Behind a guitar's bridge, the string pull tries to belly the thin top upward. Two equal bars under the lower bout must hold it, yet let it vibrate.

Requirements, in mm from the centreline at the tail, x toward the treble side, y toward the neck:

- Glued flat to the underside of a 3 thick plywood top.
- Bar centres at (0, 96) and (25, 60), both turned 20 degrees so that the treble end lies nearer the neck.
- Free room for each: 210 long, 12 wide, 20 deep. Beyond it lie the main braces and the linings at the body's edge.
- The bridge's twist, 13 N·m at worst, is shared with the main braces and a plate under the bridge.
- As light as the stiffness allows.
- 12,000 a year.

Stiffness for little weight means spruce, with the grain along the bar, sawn and routed to shape. Height does most of the work, since stiffness grows with its cube, so the section is 7 wide and 13 high.

The bar is 190 long, within its 210 of room, so both ends stop on the open top and leave the edge free to flex. Full height is kept only over the middle 80. From there each end sweeps down over 55 to a 3 mm tip. At the tip the bar has (3/13)³, about 1%, of its stiffness in the middle, so the top isn't held hard at one line, where the glue would start to peel. The sweep runs out flat along the tip.

Both ends are alike, so one piece serves both places and can't be glued in the wrong way round.

The part in CadQuery (millimetres):

```python
"""Tone bar."""

import math

import cadquery as cq

BRACE_W, BRACE_H, BRACE_END, SCALLOP = 7, 13, 3, 55
TONE_L = 190


def brace_outline(length):
    """A free brace from the side, its glue face on the x axis, its ends scalloped."""
    half, run = length / 2, min(SCALLOP, length / 3)
    rise = BRACE_H - BRACE_END
    # the scallop leaves the brace's end level and sweeps up to its top
    radius = (run**2 + rise**2) / (2 * rise)
    half_angle = math.atan2(rise, run)
    mid_x = half - radius * math.sin(half_angle)
    mid_y = BRACE_END + radius * (1 - math.cos(half_angle))
    return (
        cq.Workplane("XY")
        .moveTo(-half, 0)
        .lineTo(half, 0)
        .lineTo(half, BRACE_END)
        .threePointArc((mid_x, mid_y), (half - run, BRACE_H))
        .lineTo(run - half, BRACE_H)
        .threePointArc((-mid_x, mid_y), (-half, BRACE_END))
        .close()
    )


length = TONE_L

result = brace_outline(length).extrude(BRACE_W / 2, both=True)
```
